- Closes the spare supply bay at the rear of a network switch, so that hot exhaust air doesn't return and fingers stay out.
- Opening: 74.8 wide, from the floor's top to the lid's underside 42.4 high. The case is 44 high overall, and the blank may not stand above or below it.
- The opening's left and right edges are steel, 1.6 thick from the rear face inward. Behind them there is 2.5 mm of free room sideways, down to 7 mm from the rear face.
- That room is blocked from 10.8 to 30.8 above the floor's top, by rails.
- Goes in and comes out by hand from outside, without tools, a few times in its life.
- Air to 60 °C; flame-retardant, as it closes an electrical enclosure.
- 8,000 a year.

Snapping in by hand, with flame rating and 8,000 a year, points to an injection moulding in PC-ABS V0. It is a cup 74.2 x 41 mm, 6.8 deep, with 1.2 mm walls and 1° of draft. A 78 x 42.6 mm rim covers the gap at the sides.

Two fixed hooks on one side go behind the steel first, then the other side swings in on two snap arms. All four sit 13 mm above and below the middle, clear of the rails, and reach 0.8 mm behind the edge. Each arm is 5 mm wide. Slits 1 mm wide free it from the cup's wall and for 9 mm into its floor, because the short wall alone would be too stiff. A tab standing 7 mm out lets a finger press it inward.

A barb on such an arm rises as the arm bends. Its catch therefore slopes 1.2 mm over the 0.8 mm, so it can spring out once the rim seats.

CAD program (CadQuery, mm):

```python
"""Bay blank. A shallow cup in the spare bay; z points out of the rear wall.

The origin lies on the rear face, midway across the opening and 20.8 above the floor's top.
"""

import cadquery as cq

H = 44
T = 0.8
WALL_H = H - T  # the lid's underside, from the case's underside
BAY_PITCH, GUIDE_W = 85, 10.2
BAY_W = BAY_PITCH - GUIDE_W
BLANK_WALL, BLANK_DEPTH, BLANK_PLAY, BLANK_RIM = 1.2, 6.8, 0.3, (78, 42.6)
BLANK_CUP = BAY_W - 2 * BLANK_PLAY, WALL_H - 2 * T - 2 * BLANK_PLAY
BLANK_CATCH, BLANK_BARB, BARB_SLOPE = -2 * T - 0.4, 0.8, 1.2  # behind the opening's steel edges, 2 * T thick
ARM_OFF, ARM_W, ARM_L, ARM_TAB, SLIT = 13, 5, 9, 7, 1
DRAFT = 1
SIDES = (-1, 1)


def block(x, y, z):
    """A box between two values on each axis."""
    size = [abs(b - a) for a, b in (x, y, z)]
    return cq.Workplane("XY").box(*size, centered=False).translate((min(x), min(y), min(z)))


def about(size, middle=0):
    return middle - size / 2, middle + size / 2


def rounded(width, height, radius):
    return cq.Sketch().rect(width, height).vertices().fillet(radius)


(w, h), catch, tip = BLANK_CUP, BLANK_CATCH, BAY_W / 2 + BLANK_BARB
blank = cq.Workplane("XY").placeSketch(rounded(w, h, 1.5)).extrude(-BLANK_DEPTH, taper=DRAFT)
rim = cq.Workplane("XY").placeSketch(rounded(*BLANK_RIM, 1)).extrude(BLANK_WALL)
cavity = (
    cq.Workplane("XY", origin=(0, 0, BLANK_WALL))
    .placeSketch(rounded(w - 2 * BLANK_WALL, h - 2 * BLANK_WALL, 0.6))
    .extrude(-BLANK_DEPTH, taper=DRAFT)
)
blank = blank.union(rim).cut(cavity)

for y in (-ARM_OFF, ARM_OFF):  # two snap arms with finger tabs, and two fixed hooks opposite
    blank = blank.cut(block((-BLANK_RIM[0], -w / 2), about(ARM_W, y), (0, BLANK_WALL)))
    for s in SIDES:
        slit = about(SLIT, y + s * (ARM_W + SLIT) / 2)
        blank = blank.cut(block((-BLANK_RIM[0], ARM_L - w / 2), slit, (-BLANK_DEPTH, BLANK_WALL)))
    tab = (
        cq.Workplane("XY", origin=((BLANK_WALL - w) / 2, y, BLANK_WALL))
        .rect(BLANK_WALL, ARM_W)
        .extrude(ARM_TAB - BLANK_WALL, taper=DRAFT)
    )
    blank = blank.union(tab)
    for s, drop in ((-1, BARB_SLOPE), (1, 0)):  # a barb rises as its arm bends, so its catch slopes away
        barb = [(w / 2 - 0.5, catch), (w / 2 - 0.5, catch - 4.4), (tip, catch - drop - 0.6), (tip, catch - drop), (BAY_W / 2, catch)]
        blank = blank.union(
            cq.Workplane("XZ", origin=(0, y, 0))
            .polyline([(s * x, z) for x, z in barb])
            .close()
            .extrude(ARM_W / 2, both=True)
        )

result = blank
```
